A cooler hangs through the lid of an outdoor robot, and this part keeps rain and hose water (IP65) out of the joint. The lid is 2 mm aluminium with a 362 x 142 mm opening for the cooler's 360 x 140 mm body, each with corners of 4 mm radius; the cooler's flange, also 2 mm, measures 396 x 176 mm, and all three are centred on one point, from which eight M4 studs stand at 63 and 189 mm to each side and 79 mm to front and rear. An 8 mm spacer round each stud keeps the two sheets 2.5 mm apart, the air inside may reach 60 °C, and 60 are needed a year.

The studs are up to 158 mm apart and both sheets are only 2 mm thick, so a hard gasket would bow them and leak between the studs. Closed-cell EPDM foam seals at low pressure, doesn't soak up water and stands the heat.

I take 4 mm sheet. The spacers hold the gap at 2.5 mm, so the foam is squeezed by 38% however hard the nuts are tightened.

The outline follows the flange, 396 x 176 mm, and the opening follows the lid's. That leaves a land 17 mm wide, with at least 4 mm of foam on each side of every stud's hole. The holes are 7.6 mm, 0.4 mm smaller than the spacers, so the foam grips them and closes round them. It is laser-cut, which needs no die for 60 a year.

The opening's corners have the lid's 4 mm radius, which clears the cooler's body by 1.4 mm. With a radius of 8 mm, the body would run 0.24 mm into the foam at each of them.

CAD program (FreeCAD, mm):

```python
"""Cooler gasket."""

import FreeCAD as App
import Part
from FreeCAD import Vector

SPACER_GRIP = 0.4  # a foam gasket's holes are this much smaller than its spacers
THICK_SEAL_T = 4
GASKET_SPACER_D = 8
COOLER = (360, 140)
COOLER_EDGE = 18
COOLER_STUDS = [((COOLER[0] + COOLER_EDGE) * x / 6, (COOLER[1] + COOLER_EDGE) * y / 2) for x in (-3, -1, 1, 3) for y in (-1, 1)]


def rounded_plate(length, width, radius, thickness):
    plate = Part.makeBox(length, width, thickness, Vector(-length / 2, -width / 2, 0))
    corners = [e for e in plate.Edges if abs(e.Vertexes[0].Z - e.Vertexes[1].Z) > thickness / 2]
    return plate.makeFillet(radius, corners)


def flange(opening, edge, spots, d, thickness):
    plate = rounded_plate(opening[0] + 2 * edge, opening[1] + 2 * edge, edge / 2, thickness)
    holes = [Part.makeCylinder(d / 2, thickness, Vector(x, y, 0)) for x, y in spots]
    return plate.cut(holes)


opening = COOLER
edge = COOLER_EDGE
spots = COOLER_STUDS
d = GASKET_SPACER_D - SPACER_GRIP

gasket = flange(opening, edge, spots, d, THICK_SEAL_T)
gasket = gasket.cut(rounded_plate(opening[0] + 2, opening[1] + 2, 4, THICK_SEAL_T))  # the lid's radius, which clears the cooler's corners

result = gasket
Part.show(result)
```
